The door of a control box is hinged along its top and swings up 90 degrees until it is level, just under the skirt of the cart that carries the box. This link must stop it there and prop it open.
- Datum: the hinge line, with the door shut.
- Door's stud, M6: 60.5 below and 8.2 behind.
- Box's stud, M6: 110.5 below and 23.4 behind, in the same plane.
- Both studs lie parallel to the hinge, and take a washer and lock nut.
- The door weighs about 3 kg, its weight acting 138 from the hinge.
- It must not keep the door from shutting on its seal.
- Worked with one hand; 120 a year.

From the stud positions, the distance between them grows from 52.3 mm shut to 132.3 mm open. A slotted link follows that with no spring and no second joint. It turns on the door's stud in a 6.4 mm hole, and the box's stud runs in a 6.4 mm slot.

The slot's outer end stops the door level. There a notch 6 mm deep turns off sideways; the link drops, the stud enters it and the door is propped. The slot's inner end has 3 mm to spare, so the seal can close fully. The open door pushes along the link with about 30 x 138/52 = 80 N, which is little for 3 mm steel. The link is 18 mm wide, leaving 5.8 mm round slot and notch. It is laser-cut, tumbled for the hand and zinc-plated, as paint would rub off in the slot.

The part in FreeCAD (millimetres):

```python
"""Door stay. It swings on the door's stud, at the origin. The slot's end stops the door level, just under the skirt; there its notch drops over the body's stud and props the door open."""

import math

import FreeCAD as App
import Part
from FreeCAD import Vector

BOX_W = 400
BOX_H = 270
BODY_D = 130
BOX_T = 2
LOCK_GRIP = 20.2
BOX_D = BODY_D + LOCK_GRIP
RIM_W, RIM_T, RIM_TAB = 20, 3, 5  # body and door have the same rim
GASKET_GAP = 2.9
HINGE_KNUCKLE = 7
DOOR_SWING = 90
HINGE_V, HINGE_W = (BOX_H + HINGE_KNUCKLE) / 2, BODY_D + RIM_T + GASKET_GAP / 2
DOOR_LUG_V = 78
BODY_LUG_V = 28
LUG_STUD_AT = 22
LUG_U = RIM_W + RIM_TAB - BOX_W / 2
STAY_W = 18
STAY_SLOT = 6.4
STAY_NOTCH = 6

DOOR_STUD = Vector(LUG_U + RIM_T, DOOR_LUG_V, BOX_D - BOX_T - LUG_STUD_AT)
BODY_STUD = Vector(LUG_U + RIM_T, BODY_LUG_V, BODY_D + RIM_T - LUG_STUD_AT)
STAY_SHUT = (BODY_STUD - DOOR_STUD).Length
HINGE_AT = Vector(0, HINGE_V, HINGE_W)
swing = App.Rotation(Vector(1, 0, 0), -DOOR_SWING)
STAY_OPEN = (BODY_STUD - HINGE_AT - swing.multVec(DOOR_STUD - HINGE_AT)).Length

half, end = STAY_W / 2, STAY_OPEN - (STAY_SLOT - 6) / 2
corners = [
    Vector(-half, -half, 0),
    Vector(end + half, -half, 0),
    Vector(end + half, half + STAY_NOTCH, 0),
    Vector(end - half, half + STAY_NOTCH, 0),
    Vector(end - 3 * half, half, 0),
    Vector(-half, half, 0),
]
stay = Part.Face(Part.makePolygon(corners + corners[:1])).extrude(Vector(0, 0, RIM_T))
stay = stay.makeFillet(8, [e for e in stay.Edges if e.BoundBox.ZLength > RIM_T / 2])

# the slot, with the notch at its end
r = STAY_SLOT / 2
start = STAY_SHUT - 3
diag = r * math.sqrt(0.5)
a, b = Vector(start, -r, 0), Vector(end, -r, 0)
c, d = Vector(end + r, 0, 0), Vector(end + r, STAY_NOTCH, 0)
e, f = Vector(end - r, STAY_NOTCH, 0), Vector(end - r, r, 0)
g = Vector(start, r, 0)
slot = Part.Wire([
    Part.LineSegment(a, b).toShape(),
    Part.Arc(b, Vector(end + diag, -diag, 0), c).toShape(),
    Part.LineSegment(c, d).toShape(),
    Part.Arc(d, Vector(end, STAY_NOTCH + r, 0), e).toShape(),
    Part.LineSegment(e, f).toShape(),
    Part.LineSegment(f, g).toShape(),
    Part.Arc(g, Vector(start - r, 0, 0), a).toShape(),
])
stay = stay.cut(Part.makeCylinder(r, RIM_T))
stay = stay.cut(Part.Face(slot).extrude(Vector(0, 0, RIM_T)))

result = stay
Part.show(result)
```
